Please seal the hole where a drain fitting passes through a plastic tank wall. The hole is 30 mm, drilled at home, so expect rough edges and a fitting up to 1 mm off centre. The wall may be flat, or the inside of a barrel 600 mm across.

The seal lies inside the tank, between the wall and the fitting's flat octagonal flange, 41 mm across flats. The fitting's 28 mm shank passes through it. A nut outside supplies the squeeze, and the seal has to keep that nut under tension. It should stay on the shank while the user reaches into the tank.

It sits under water for years, sometimes with fish, at less than 0.05 MPa. Quantity: 100,000 a year.

The curved wall decides the thickness. Across a 39 mm ring, a 600 mm barrel curves by 19.5² / 600 = 0.6 mm. A 5 mm ring squeezed by 15 per cent gives 0.75 mm and can follow it. A 2 mm ring at the same squeeze gives 0.3 mm and would leave a gap.

Silicone stands constant water and springs back, which keeps the nut loaded. A flat ring needs no mould, so it is die cut from 5 mm strip, bore and outline in one stroke.

The outside is 39 mm, within the flange. That leaves 4.5 mm on the wall round the hole, or 3.5 mm when the fitting sits 1 mm off centre. The bore is 26.8 mm, so the ring stretches 4.5 per cent over the shank and stays there. The web is 6.1 mm, wider than the sheet is thick.

CAD program (CadQuery, mm):

```python
"""Gasket."""

import cadquery as cq

GASKET_D = 39
GASKET_T = 5
GASKET_BORE = 26.8  # stretched over the shank

gasket = (
    cq.Workplane("XY")
    .circle(GASKET_D / 2)
    .circle(GASKET_BORE / 2)
    .extrude(GASKET_T)
)

result = gasket
```
